A toy drone's camera tilts by hand between two cheeks 10.4 mm apart, and this is the front half of its housing, 200,000 a year. Taking the tilt axis as datum and the lens direction as forward, the rear half meets it in the plane of the axis, with an outline 10 mm wide and 10.2 mm high, walls of 1.1 mm, and 2 mm pins on the axis that lie half in each part. The camera module has a body 6 mm square that ends 2 mm forward, a 7 mm barrel that ends 6 mm forward, and a 6 mm lens that reaches 6.7 mm; it must sit square, and its lens needs protection. At level, the opening round the camera ends 7.5 mm forward, and the rim has to stand a push of 20 N.

The housing is half a drum, 5.1 mm in radius, with a 9.8 mm barrel that reaches 7.2 mm forward. It stands 0.5 mm proud of the lens, so a knock lands on the rim. ABS moulds cleanly along the lens axis and can be cemented to the rear half.

The module goes in from behind. Its barrel stops against a 1.2 mm front wall, whose 6.1 mm hole flares outward. Four ribs, 6.04 mm apart across the module, hold its square body from turning.

Half-round grooves of 2.06 mm clear the pins, so the two rims can close fully. A 20 N push across the rim puts 20 × 7.2 = 144 N·mm on the joint. With a section modulus of about 89 mm³ sideways, less the grooves, that is only 1.6 MPa in the cement.

CAD program (CadQuery, mm):

```python
"""Camera front."""

import math
import cadquery as cq

DRAFT = math.tan(math.radians(0.7))
DRUM_R = 5.1
DRUM_W = 5
BEZEL_R = 4.9
BEZEL_Y = 7.2
LENS_D = 6.6
CAMERA_WALL = 1.1
PIN_D = 2
PIN_X = 6.6
SENSOR_W = 6


def turned(profile):
    """A profile of (r, y) revolved about y."""
    return cq.Workplane("XY").polyline(profile).close().revolve(360, (0, 0, 0), (0, 1, 0))


def camera_drum(inset=0.0):
    """The front half of the drum, its ends drafted."""
    r, w = DRUM_R - inset, DRUM_W - inset
    ends = (
        cq.Workplane("XY")
        .polyline([(w, 0), (w - 6 * DRAFT, 6), (-w + 6 * DRAFT, 6), (-w, 0)])
        .close()
        .extrude(6, both=True)
    )
    return (
        cq.Workplane("YZ")
        .moveTo(0, -r)
        .threePointArc((r, 0), (0, r))
        .close()
        .extrude(w + 0.5, both=True)
        .intersect(ends)
    )


def lens_bore(inset=0.0):
    r = BEZEL_R - CAMERA_WALL - 0.1 + inset
    return turned([(0, 0), (r, 0), (r - 0.08, BEZEL_Y - 1.2 + inset), (0, BEZEL_Y - 1.2 + inset)])


def make_camera_front():
    bezel = turned([(0, 0), (BEZEL_R, 0), (BEZEL_R - 0.09, BEZEL_Y - 0.3), (BEZEL_R - 0.35, BEZEL_Y), (0, BEZEL_Y)])
    pivot_holes = cq.Workplane("YZ").circle((PIN_D + 0.06) / 2).extrude(PIN_X, both=True)
    window = turned([(0, 0), (LENS_D / 2 - 0.25, 0), (LENS_D / 2 - 0.25, BEZEL_Y - 0.4), (LENS_D / 2 + 0.15, BEZEL_Y), (0, BEZEL_Y)])

    # four ribs clock the module by its square body
    x = SENSOR_W / 2 + 0.02
    ribs = (
        cq.Workplane("XY", origin=(0, 0, 2))
        .polyline([(x + 0.25, 0), (x, 0.3), (x, 3.6), (DRUM_W - 0.9, 3.6), (DRUM_W - 0.9, 0)])
        .close()
        .extrude(0.9)
        .mirror("XY", union=True)
        .mirror("YZ", union=True)
    )

    return (
        camera_drum()
        .union(bezel)
        .cut(camera_drum(CAMERA_WALL))
        .cut(lens_bore())
        .cut(pivot_holes)
        .cut(window)
        .union(ribs)
    )


result = make_camera_front()
```
